This case carries a robot's drive wheel and swings 30° about its motor. Each robot has a left and a right drive: 100,000 cases a year.

Origin: motor axis on the wheel-side face; x to the axle, z away from the wheel.
- Motor: 24.4 diameter, behind z 0, its front edge chamfered by 0.8; nose 6.2, M3 holes at y ±8.5.
- Chassis cradle round the motor: bore 28.8, z -3 to -6.
- Gears at x 14, 32 and 55.2, outside diameters 22.7, 29.6 and 37.9, between z 2.2 and 13.3. The first two turn on fixed pins of 2 and 3 mm. The first gear's hub has a gate stub at radius 2.5, facing the case.
- Axle bearing 10 × 19 × 5, z -4 to 1; a second in the cover, z 9 to 14. A 12.6 wheel hub reaches the first. The wheel, 68 in diameter, begins at z -1; it is hollow, 55.6 wide, down to its web at z -8.
- Cover joint: z 13.5, 2.2 mm screws at (20, ±14.4) and (77.8, 0).

Load: 17 N at z -9, 0.8 N m peak. Carpet dust.

The bearing nearest the wheel takes 17 × 20.5/13 = 27 N from the wheel's load, and the gear centres must hold under 0.8 N m, so I mould the case in PA6 with 30% glass.

It is a closed tub with a 2 mm floor and walls of about 2 mm, tapering from radius 22.2 round the axle to 14.5 round the motor. The largest gear keeps about 1 mm to the wall. Everything is symmetrical about the line from motor to axle, so one mould serves both sides.

A collar of 28.5 mm surrounds the motor and is itself the arm's bearing in the cradle. The axle bearing sits in a 23 mm boss that reaches into the wheel, to z -5.5; a lip with a 16.4 mm bore retains it and lets the hub pass. Both pin holes are blind, so pins can't work out and dust can't enter. A groove 0.4 mm deep clears the gear's gate stub. A two-plate mould suffices.

The part in CadQuery (millimetres):

```python
"""Gear case."""

from math import acos, cos, sin
import cadquery as cq

WALL = 2
DRAFT = 0.75
GEAR_CORNER_R = 0.8
CLEAR = 3.2
SMALL_BOSS = 4.6
SMALL_PILOT = 1.75
WHEEL_STAGES = ((12, 44, 0.5), (12, 48, 0.6), (12, 46, 0.8))  # pinion, wheel, module
FIRST_X, SECOND_X, ARM = (sum((a + b) * m / 2 for a, b, m in WHEEL_STAGES[:n]) for n in (1, 2, 3))
CASE_R = (14.5, 22.2)
CASE_RIM = 13.5
CASE_SCREWS = [(20, 14.4), (20, -14.4), (ARM + 22.6, 0)]
WHEEL_MOTOR_D = 24.4
WHEEL_MOTOR_HOLES = [(0, 8.5), (0, -8.5)]
COLLAR_D = 28.5
FIRST_GATE_R = 2.5
PIN_PLAY, PIN_SEAT = 0.04, 0.7  # the gears' pins are captive in blind seats; the first's floor is that thick, the second's 0.8


def discs(d, points, start, end, draft=0):
    """Discs extruded from start to end. They narrow on their way by the draft, or widen if that is negative."""
    plane = cq.Workplane("XY", origin=(0, 0, start))
    if draft:
        return plane.pushPoints(points).circle(d / 2).extrude(end - start, taper=draft)
    return plane.pushPoints(points).circle(d / 2).extrude(end - start)


def case_plan(z, inset=0):
    """Two circles and the tangents between them."""
    r0, r1 = CASE_R[0] - inset, CASE_R[1] - inset
    spread = acos((r0 - r1) / ARM)
    x, y = cos(spread), sin(spread)
    return (
        cq.Workplane("XY", origin=(0, 0, z))
        .moveTo(r0 * x, r0 * y)
        .threePointArc((-r0, 0), (r0 * x, -r0 * y))
        .lineTo(ARM + r1 * x, -r1 * y)
        .threePointArc((ARM + r1, 0), (ARM + r1 * x, r1 * y))
        .close()
    )


def circle_at(x, r):
    """Selects the edges on the underside of the floor that lie within r of (x, 0)."""
    return cq.selectors.BoxSelector((x - r, -r, -0.1), (x + r, r, 0.1), boundingbox=True)


cavity = (
    case_plan(CASE_RIM, WALL)
    .extrude(WALL - CASE_RIM, taper=DRAFT)
    .faces("<Z").edges().fillet(GEAR_CORNER_R)
)
case = (
    case_plan(0)
    .extrude(CASE_RIM, taper=DRAFT)
    .union(discs(SMALL_BOSS + 0.6, CASE_SCREWS[2:], 0, CASE_RIM, DRAFT))
    .cut(cavity)
    .union(discs(SMALL_BOSS, CASE_SCREWS, CASE_RIM, WALL, -DRAFT))
    .cut(discs(SMALL_PILOT, CASE_SCREWS, CASE_RIM, WALL, 0.55))
)

# the collar round the motor is the arm's inner bearing
collar = discs(COLLAR_D, [(0, 0)], 0, -7.5, 0.55).cut(
    discs(WHEEL_MOTOR_D + 0.3, [(0, 0)], 0, -7.5, -0.55)
)
case = case.union(collar).edges(circle_at(0, 13)).fillet(GEAR_CORNER_R)
case = case.cut(discs(6.3, [(0, 0)], 0, WALL)).cut(discs(CLEAR, WHEEL_MOTOR_HOLES, 0, WALL))

case = case.union(discs(5.6, [(SECOND_X, 0)], 0, -1.1))
case = case.cut(discs(2 + PIN_PLAY, [(FIRST_X, 0)], PIN_SEAT, WALL))
# A groove round a gear's pin, in which the stub of the hub's gate runs clear; the hub bears on the land inside it.
gate_track = (
    cq.Workplane("XY", origin=(FIRST_X, 0, WALL))
    .circle(FIRST_GATE_R + 1.1)
    .circle(FIRST_GATE_R - 0.85)
    .extrude(-0.4)
)
case = case.cut(gate_track)
case = case.cut(discs(3 + PIN_PLAY, [(SECOND_X, 0)], PIN_SEAT - 1, WALL))

# seat of the 6800 bearing
case = (
    case.union(discs(23, [(ARM, 0)], 1, -5.5, DRAFT))
    .edges(circle_at(ARM, 12))
    .fillet(GEAR_CORNER_R)
)
seat = (
    cq.Workplane("XZ", origin=(ARM, 0, 0))
    .polyline([(0, -6), (8.2, -6), (8.2, -4), (9.48, -4), (9.48, -1.2), (9.52, 1.5), (10, WALL), (0, WALL)])
    .close()
    .revolve(360, (0, 0), (0, 1))
)
case = case.cut(seat)

result = case
```
